The room end of our door viewer's lens tube is bright nickel inside, and the user would see it shine round the picture. We need something to kill that glare.

The datum is the tube's open end. From there the bore is 9.5 mm across and 12 mm deep, ending in a step down to an 8.6 mm opening with the eyepiece beyond it. Keep at least 8 mm clear for the view, touch no glass, and don't stick out of the end, because another tube and a coin pass close by. It carries no load, but it must not rattle or fall out when the door slams. 100,000 a year.

A plain black tube does the job. It is C360 brass, turned from tube and blackened, 9.4 mm outside, so it slips into the bore with 0.1 mm of clearance and is held by glue rather than a press fit that could swell the thin housing.

The 8.4 mm bore leaves a 0.5 mm wall, which is enough for a piece that carries nothing, and stays above the 8 mm that the view needs. At 11.7 mm long it covers nearly the whole bore. Pushed up to the step, it ends 0.3 mm inside the opening, and the step keeps it off the eyepiece. The outer edge at one end has a 0.1 mm chamfer.

The part in OpenSCAD (millimetres):

```openscad
/*
Tail liner. Lines the bore behind the eyepiece's shoulder with black; it touches no glass.

z = 0 is the end against the step, 12 mm inside the lens tube's open end; z points out toward that open end.
*/

$fn = 96;

FINE_EDGE = 0.1;
TUBE_D = 9.4; // slip fit in the 9.5 mm bore
LINER_BORE = 8.4;
LINER_L = 11.7;

module liner() {
    rotate_extrude()
        polygon([
            [LINER_BORE / 2, 0],
            [TUBE_D / 2, 0],
            [TUBE_D / 2, LINER_L - FINE_EDGE],
            [TUBE_D / 2 - FINE_EDGE, LINER_L],
            [LINER_BORE / 2, LINER_L]
        ]);
}

liner();
```
